Each wing of a twin-motor airplane carries an electric motor at the front of a foam nacelle, and this part joins the two and fairs the motor in. Take the motor's seat face and axis as datum. The motor is 35 mm in diameter and has four M3 threads, two on a 19 mm circle and two on a 25 mm circle at right angles; its shaft end and circlip, 7.6 mm across, turn up to 2 mm behind the seat; it pulls forward with 13 N and twists with up to 0.47 N m. In the nacelle, two M3-threaded metal lugs sit 12.5 mm either side of the axis and 12 mm behind the seat, undersides level with the axis, reached from below. The nacelle's skin starts 6 mm behind the seat, 45 mm wide and 57 mm high, from 29.5 mm below the axis to 27.5 mm above it, but 19 mm behind the seat under the wing's leading edge, from about 8 mm above the axis downward. Cooling air and three motor leads, 15.5 mm below the axis, must pass through to the speed controller. 6,000 a year.

Heat from the motor and steady vibration call for more than a plain plastic, so I use glass-filled nylon. Injection moulding makes cowl and motor seat in one piece.

The seat is a wall 3 mm thick but only 26 mm high, a bar across the shell. Air passes above and below it, and the leads go underneath. The shell is about 1.6 mm thick, and more beside the motor, where it leaves the turning bell about 0.9 mm. A vent opens at its top. Its rear edge is stepped to meet the nacelle.

Two ears, 2.5 mm thick, run back under the lugs. The peak torque loads each with 0.47 / 0.025 = 19 N. Taken as a cantilever 9 mm long and 13.6 mm wide, an ear sees 12 MPa, and the shell supports it further.

The screw holes are drilled from below after moulding: 7.5 mm through the shell for washer and driver, 3.2 mm in the ears.

CAD program (CadQuery, mm):

```python
"""Motor mount. y points aft and z up; the motor's seat face lies at y = -13, its axis at x = 0, z = 126."""

import math
import cadquery as cq

GLUE = 0.1
DRAFT = 1
PIN_DRAFT = 0.6
MOTOR_Y = -13
MOTOR_Z = 126
COWL = [(-30, 20.3, 105.5, 146.5, MOTOR_Z, 3.8, 4.2), (-7, 22.4, 96.5, 153.5, 138, 2.9, 3.4), (6, 22.7, 96, 155, 140, 2.9, 3.4)]
COWL_STEP_Z, COWL_WALL, COWL_BORE, COWL_VENT = 134, 1.6, 18.7, (4.4, 149.3)
FIREWALL, FIREWALL_HEIGHT = 3, 26
LUG_X = 12.5
LUG_Y = -1
LUG_END = 4.5
EAR = 2.5
MOTOR_HOLES = [(d / 2 * math.cos(math.radians(a)), d / 2 * math.sin(math.radians(a)))
               for d, a in ((25, 45), (19, 135), (25, 225), (19, 315))]  # the 19 x 25 motor base


def slope(degrees):
    return math.tan(math.radians(degrees))


def outline(width, length, radius=0):
    sketch = cq.Sketch().rect(width, length)
    return sketch.vertices().fillet(radius).reset() if radius else sketch


def pocket(origin, width, length, depth, draft=DRAFT, radius=0):
    """A drafted block running aft from the origin, width by length at its far end."""
    more = depth * slope(draft)
    near = outline(width + 2 * more, length + 2 * more, radius and radius + more)
    far = outline(width, length, radius)
    return (
        cq.Workplane(cq.Plane(origin, (1, 0, 0), (0, 1, 0)))
        .placeSketch(near, far.moved(cq.Location(cq.Vector(0, 0, depth))))
        .loft(ruled=True)
    )


def row_at(rows, place):
    """The section at a place, in a straight line between its neighbours."""
    k = min(max(sum(r[0] <= place for r in rows), 1), len(rows) - 1)
    a, b = rows[k - 1], rows[k]
    return [u + (v - u) * (place - a[0]) / (b[0] - a[0]) for u, v in zip(a, b)]


def oval(row, inset=0):
    """A section across y, from an ellipse (fullness 2) to nearly square (5)."""
    y, wide, mid = row[0], row[1] - inset, row[4]
    fine = []
    for k in range(401):
        high, n = (row[2] + inset - mid, row[5]) if k < 200 else (row[3] - inset - mid, row[6])
        turn = k * math.pi / 400
        fine.append(cq.Vector(wide * math.sin(turn) ** (2 / n) * (k < 400), y, mid + high * abs(math.cos(turn)) ** (2 / n)))
    run = [0]
    for a, b in zip(fine, fine[1:]):
        run.append(run[-1] + (b - a).Length)
    side = [fine[0]]
    for k in range(1, 20):
        s = run[-1] * k / 20
        i = sum(r <= s for r in run) - 1
        side.append(fine[i] + (fine[i + 1] - fine[i]) * ((s - run[i]) / (run[i + 1] - run[i])))
    side.append(fine[-1])
    ring = side + [cq.Vector(-p.x, y, p.z) for p in side[-2:0:-1]]
    return cq.Wire.assembleEdges([cq.Edge.makeSpline(ring, periodic=True, parameters=list(range(41)))])


def sleeve(*wires):
    return cq.Workplane(obj=cq.Solid.makeLoft(list(wires), True))


def cowl_step(more):
    """What the cowl covers of the nacelle, under the leading edge."""
    front, rear = COWL[1][0], COWL[2][0] + more
    return (
        cq.Workplane("YZ", origin=(-30, 0, 0))
        .polyline([(front - 30, 80), (rear, 80), (rear, COWL_STEP_Z - 0.5 + more), (front - 30, COWL_STEP_Z + 2 + more)])
        .close()
        .extrude(60)
    )


def cowl_room():
    """The inside of the motor mount, less the bar that the motor is screwed to."""
    inside = sleeve(*(oval(row_at(COWL, y), inset=COWL_WALL) for y in (COWL[0][0] + 4, COWL[1][0], COWL[2][0] + 1)))
    return inside.cut(pocket((0, COWL[0][0], MOTOR_Z), 60, FIREWALL_HEIGHT, MOTOR_Y + FIREWALL - COWL[0][0]))


def motor_well():
    return pocket((0, COWL[0][0] - 1, MOTOR_Z), 2 * COWL_BORE - 0.8, 2 * COWL_BORE - 0.8, MOTOR_Y - COWL[0][0] + 1, DRAFT, 13)


def motor_mount_blank():
    """Cowl and firewall in one. Two ears on the thrust line are screwed under the nacelle's lugs."""
    within = sleeve(*(oval(row_at(COWL, y), inset=COWL_WALL / 2) for y in (MOTOR_Y, COWL[1][0], COWL[2][0])))
    front, rear = COWL[0][0] - 1, COWL[1][0] - GLUE
    nose = cq.Workplane(origin=(0, front, 60)).box(100, rear - front, 120, centered=(True, False, False))
    mount = (
        sleeve(*(oval(row) for row in COWL))
        .intersect(nose.union(cowl_step(-GLUE)))
        .cut(cowl_room())
        .cut(motor_well())
    )
    for side in (1, -1):
        root = (side * (LUG_X - LUG_END + 10), MOTOR_Y + 1, MOTOR_Z - EAR / 2)
        ear = pocket(root, 20, EAR - 2 * (6 + LUG_END) * slope(PIN_DRAFT), LUG_Y + 5 - MOTOR_Y, PIN_DRAFT)
        mount = mount.union(ear.intersect(within))
    vent = cq.Solid.makeCone(
        COWL_VENT[0] / 2 + 16 * slope(PIN_DRAFT), COWL_VENT[0] / 2, 16,
        cq.Vector(0, COWL[0][0], COWL_VENT[1]), cq.Vector(0, 1, 0),
    )
    motor_holes = (
        cq.Workplane("XZ", origin=(0, MOTOR_Y, MOTOR_Z))
        .circle(4.5)
        .pushPoints(MOTOR_HOLES)
        .circle(1.6)
        .extrude(-FIREWALL)
    )
    return mount.cut(cq.Workplane(obj=vent)).cut(motor_holes)


def mount_holes(d, top):
    """Drilled from below"""
    start = COWL[2][2]
    return (
        cq.Workplane("XY", origin=(0, 0, start))
        .pushPoints([(LUG_X, LUG_Y), (-LUG_X, LUG_Y)])
        .circle(d / 2)
        .extrude(top - start)
    )


# in the shell for washer and driver and in the ear for the screw
result = (
    motor_mount_blank()
    .cut(mount_holes(7.5, MOTOR_Z - EAR - 4))
    .cut(mount_holes(3.2, MOTOR_Z + 2))
)
```
